Design the centre of a robot car's wheel, which joins a rubber tyre to a gear motor's shaft. Measured outward from the gearbox face, the shaft is 9 mm long and 5.4 mm across, with flats 3.7 mm apart and a 1.8 mm bore 7 mm deep in its end. A fixed plate covers the first 2 mm, with a 12 mm opening round the shaft, and screw heads 22 mm from the axis reach out to 4.4 mm. The tyre's middle lies at 15 mm; it is 17 mm wide, with a bore of 44.8 mm that wants 1.2 mm of stretch, side recesses of 50.8 mm outboard and 48.3 mm inboard starting 5.5 mm from its middle, and four 2.4 mm half-round grooves centred on a 46 mm circle. The wheel carries 6 N, 4.8 N sideways and 0.08 N m, and 80,000 are made a year in moulds with two slides at most.

Only 7 mm of shaft stands clear of the plate, so the boss narrows to 10 mm and reaches through the opening to 1 mm from the gearbox. Its socket takes in 8 mm of shaft. Crush ribs, 0.1 mm tight across the flats, remove the play; at full torque two of them carry 80 / 3 = 27 N each. A 1.6 mm floor with a 2.4 mm hole lets a screw clamp the hub to the shaft's end.

The hub is injection-moulded ABS, drawn along the axle. Six petal-shaped ribs, 1.1 mm thick at their faces, join boss and rim. Their openings have 1 degree of draft from both sides to the middle plane. The boss is cored from outboard to avoid a thick solid middle and pass the screw.

Two slides form the 46 mm seat, its lips and four keys. The inboard lip is lower, 49.5 mm against 52, so the tyre goes on from there.

CAD program (FreeCAD, mm):

```python
"""Hub. Its middle plane is z = 0, 15 mm outward from the gearbox face, and +z points outboard."""

from math import radians, sin, tan
import FreeCAD as App
import Part
from FreeCAD import Vector

DRAFT = 1  # degrees, on moulded walls
SHAFT_D = 5.4
SHAFT_FLAT = 3.7
HUB_W = 15
OUTER_LIP_D, INNER_LIP_D, LIP_ROUND = 52, 49.5, 1
LIP_T, LIP_ROOT = 2, 2.4  # thickness at the edge and at the seat
SEAT_D, SEAT_R = 46, 0.6  # under the tyre
KEYS, KEY_D = 4, 2.4  # half-round keys across the seat drive the tyre
RIM_BORE, RIM_MOUTH = 41, 44
RIB_DEPTH, RIB_T, RIB_CORNER = 12.5, 1.1, 0.4
PETALS = 6
PETAL_ARC = [(21, 0), (13.5, 7.8), (-2, 4.5)]  # one side of a petal, from the rim to the boss
BOSS_D, BOSS_END_D, BOSS_ROUND = 11.6, 10, 0.8
BOSS_OUT = 12.5  # from the middle plane to the outboard end
BOSS_IN = 14  # and to the inboard end
BOSS_BORE = 5.4
SOCKET_DEPTH, SOCKET_FLOOR, FLOOR_HOLE = 8, 1.6, 2.4  # the wheel screw clamps the floor to the shaft's end
SEAT_PLAY, SEAT_DRAFT, LEAD_IN = 0.05, 0.5, 0.3
CRUSH_D, CRUSH_PITCH, CRUSH_LEAD = 0.6, 3, 0.5
HUB_CRUSH_L, HUB_GRIP = 5, 0.1  # the grip is across the flats; short enough to be pushed on by hand

ORIGIN, Z = Vector(0, 0, 0), Vector(0, 0, 1)


def flatted(d, across, depth, taper):
    """A circle with two flats, the section of the TT shaft, extruded up from z = 0 and narrowing by the taper."""
    inset = depth * tan(radians(taper))
    # the seam of the cone is turned to a flat, where it is cut away
    cone = Part.makeCone(d / 2, d / 2 - inset, depth).rotated(ORIGIN, Z, 90)
    low, high = across / 2, across / 2 - inset
    flats = Part.makePolygon([
        Vector(-d, -low, 0), Vector(-d, low, 0), Vector(-d, high, depth), Vector(-d, -high, depth), Vector(-d, -low, 0)])
    return cone.common(Part.Face(flats).extrude(Vector(2 * d, 0, 0)))


def shaft_seat(depth, crush_l, grip):
    """The room for the TT shaft, from its mouth at z = 0. The walls have draft, and two straight, pointed ribs on each flat run to the far end."""
    play = SEAT_PLAY + 2 * depth * tan(radians(SEAT_DRAFT))
    seat = flatted(SHAFT_D + play, SHAFT_FLAT + play, depth, SEAT_DRAFT)
    rib = Part.makeCylinder(CRUSH_D / 2, crush_l).fuse(
        Part.makeCone(CRUSH_D / 4, CRUSH_D / 2, CRUSH_LEAD, Vector(0, 0, -CRUSH_LEAD)))
    x, y = CRUSH_PITCH / 2, (SHAFT_FLAT + CRUSH_D - grip) / 2
    ribs = [rib.translated(Vector(i * x, j * y, depth - crush_l)) for i in (-1, 1) for j in (-1, 1)]
    lead_in = flatted(SHAFT_D + 2 * LEAD_IN, SHAFT_FLAT + 2 * LEAD_IN, 2 * LEAD_IN, 45)
    return seat.cut(ribs).fuse(lead_in)


def petal_side(side, thickness):
    """The face of one rib of a petal, above (1) or below (-1) the x axis."""
    points = [Vector(x, side * y, 0) for x, y in PETAL_ARC]
    circle = Part.Circle(*points)
    centre, r = circle.Center, circle.Radius
    outer, inner = (
        [centre + (p - centre) * ((r + t) / r) for p in points]
        for t in (thickness / 2, -thickness / 2)
    )
    sides = [
        Part.Arc(*outer),
        Part.LineSegment(outer[2], inner[2]),
        Part.Arc(*inner[::-1]),
        Part.LineSegment(inner[0], outer[0]),
    ]
    return Part.Face(Part.Wire([s.toShape() for s in sides]))


def window_outline(cell, r, z):
    """The outline of a cell bounded by arcs, moved out by r and rounded about its corners, at height z."""
    arcs, ends = [], []
    for edge in cell.Edges:
        centre = edge.Curve.Center
        points = edge.discretize(3)
        outward = (points[1] - centre).dot(points[1] - cell.CenterOfMass) > 0
        shift = (r if outward else -r) / edge.Curve.Radius
        moved = [p + (p - centre) * shift for p in points]
        arcs.append(Part.Arc(*moved).toShape())
        ends += [(points[0], moved[0]), (points[2], moved[2])]
    for vertex in cell.Vertexes:
        corner = vertex.Point
        a, b = [q for p, q in ends if p.distanceToPoint(corner) < 0.001]
        middle = corner + (a + b - corner * 2).normalize() * r
        arcs.append(Part.Arc(a, middle, b).toShape())
    return Part.Wire(Part.sortEdges(arcs)[0]).translated(Vector(0, 0, z))


def hub_windows():
    """The openings that the petal ribs leave between boss and rim, drafted from both sides to the middle plane."""
    # the cells hold the centres of the corner rounds
    rim = Part.Face(Part.Wire(Part.makeCircle(RIM_BORE / 2 - RIB_CORNER)))
    boss = Part.Face(Part.Wire(Part.makeCircle(BOSS_D / 2 + RIB_CORNER)))
    boss = boss.rotated(ORIGIN, Z, 180 / PETALS)  # the circle starts under the ribs
    petals = [
        petal_side(side, RIB_T + 2 * RIB_CORNER).rotated(ORIGIN, Z, i * 360 / PETALS)
        for i in range(PETALS)
        for side in (1, -1)
    ]
    cells = rim.cut([boss] + petals).Faces
    depth = RIB_DEPTH / 2
    levels = ((-depth, RIB_CORNER), (0, RIB_CORNER - depth * tan(radians(DRAFT))), (depth, RIB_CORNER))
    return [
        Part.makeLoft([window_outline(cell, r, z) for z, r in levels], True, True)
        for cell in cells
    ]


def rounded_section(corners):
    """A face in the XZ plane, from corners given as x, z and rounding radius."""
    points = [Vector(x, 0, z) for x, z, r in corners]
    edges, starts, stops = [], [], []
    for i, (x, z, r) in enumerate(corners):
        p = points[i]
        start = stop = p
        if r:
            u = (points[i - 1] - p).normalize()
            v = (points[(i + 1) % len(points)] - p).normalize()
            half = u.getAngle(v) / 2
            start, stop = p + u * (r / tan(half)), p + v * (r / tan(half))
            middle = p + (u + v).normalize() * (r / sin(half) - r)
            edges.append(Part.Arc(start, middle, stop).toShape())
        starts.append(start)
        stops.append(stop)
    for i in range(len(points)):
        edges.append(Part.LineSegment(stops[i - 1], starts[i]).toShape())
    return Part.Face(Part.Wire(Part.sortEdges(edges)[0]))


face, ribs = HUB_W / 2, RIB_DEPTH / 2
bore_depth = BOSS_OUT + BOSS_IN - SOCKET_DEPTH - SOCKET_FLOOR

# rim with a lip at each side, web and boss
outboard, inboard = (
    [(0, s * end, 0), (BOSS_END_D / 2, s * end, end_round), (BOSS_D / 2, s * ribs, 0), (RIM_BORE / 2, s * ribs, 0),
     (RIM_MOUTH / 2, s * face, 0), (lip / 2, s * face, LIP_ROUND), (lip / 2, s * (face - LIP_T), 0),
     (SEAT_D / 2, s * (face - LIP_ROOT), SEAT_R)]
    for s, end, end_round, lip in ((1, BOSS_OUT, BOSS_ROUND, OUTER_LIP_D), (-1, BOSS_IN, 0, INNER_LIP_D)))
hub = rounded_section(inboard + outboard[::-1]).revolve(ORIGIN, Z, 360)
key = Part.makeCylinder(KEY_D / 2, HUB_W - LIP_T, Vector(-SEAT_D / 2, 0, -(HUB_W - LIP_T) / 2))
hub = hub.fuse([key.rotated(ORIGIN, Z, i * 360 / KEYS) for i in range(KEYS)])

# windows, alike from both sides
hub = hub.cut(hub_windows())

# the boss is cored from outboard
bore_end_r = BOSS_BORE / 2 - bore_depth * tan(radians(DRAFT))
hub = hub.cut(Part.makeCone(bore_end_r, BOSS_BORE / 2, bore_depth, Vector(0, 0, BOSS_OUT - bore_depth)))

# socket for the TT shaft, and the hole for the wheel screw
hub = hub.cut(shaft_seat(SOCKET_DEPTH, HUB_CRUSH_L, HUB_GRIP).translated(Vector(0, 0, -BOSS_IN)))
hub = hub.cut(Part.makeCylinder(FLOOR_HOLE / 2, BOSS_IN + BOSS_OUT, Vector(0, 0, -BOSS_IN)))

result = hub
Part.show(result)
```
